Two cross members hang between a drone's legs and carry the batteries and the cargo box. Design one.

Distances are from its middle, to each side:
- At 166 mm an M5 screw comes from below and pulls it up against a clamp on the leg.
- At 132 mm an M4 bolt passes down through the battery tray and this part into the rail that holds the box.

The tray lies flat on top. The box slides out below the rails' upper faces, so nothing may hang beneath the part between them.

In a 3 g landing each rail bolt pulls down with 80 N, and the batteries press with 33 N at 47 mm to each side. Tail first, the legs also pull it lengthwise with about 0.9 kN. Mud and rain reach it. The yearly quantity is 120.

Between a flat tray and a sliding box, a flat bar is the natural shape. It is laser-cut from 5 mm 7075 plate, 20 mm wide, and anodised. It needs no bends and no machining.

Taken as resting freely on its end screws, it bends most in the middle: 80 x 34 + 33 x 119 = 6,600 N mm. The section modulus is 20 x 5² / 6 = 83 mm³, so the stress is 80 MPa, far below the yield of roughly 500 MPa. At the rail bolts the hole takes 4.5 mm of the width, but the moment there is only 3,800 N mm, which gives 59 MPa. The legs' pull adds less than 50 MPa.

The bar is 352 mm long, so 10 mm remain beyond each end screw's centre. Clearance holes of 5.5 and 4.5 mm let the screws find their threads. The corners are rounded to 8 mm.

The part in CadQuery (millimetres):

```python
"""Tray bar."""

import cadquery as cq

CLEAR = {4: 4.5, 5: 5.5}
BAR_SIZE = (352, 20, 5)
TRAY_BOLT_X = 132
HANGER_X = 166
SIDES = (-1, 1)

result = (
    cq.Workplane("XY")
    .box(*BAR_SIZE, centered=(True, True, False))
    .edges("|Z")
    .fillet(8)
    .faces(">Z")
    .workplane(origin=(0, 0, 0))
    .pushPoints([(s * HANGER_X, 0) for s in SIDES])
    .hole(CLEAR[5])
    .faces(">Z")
    .workplane(origin=(0, 0, 0))
    .pushPoints([(s * TRAY_BOLT_X, 0) for s in SIDES])
    .hole(CLEAR[4])
)
```
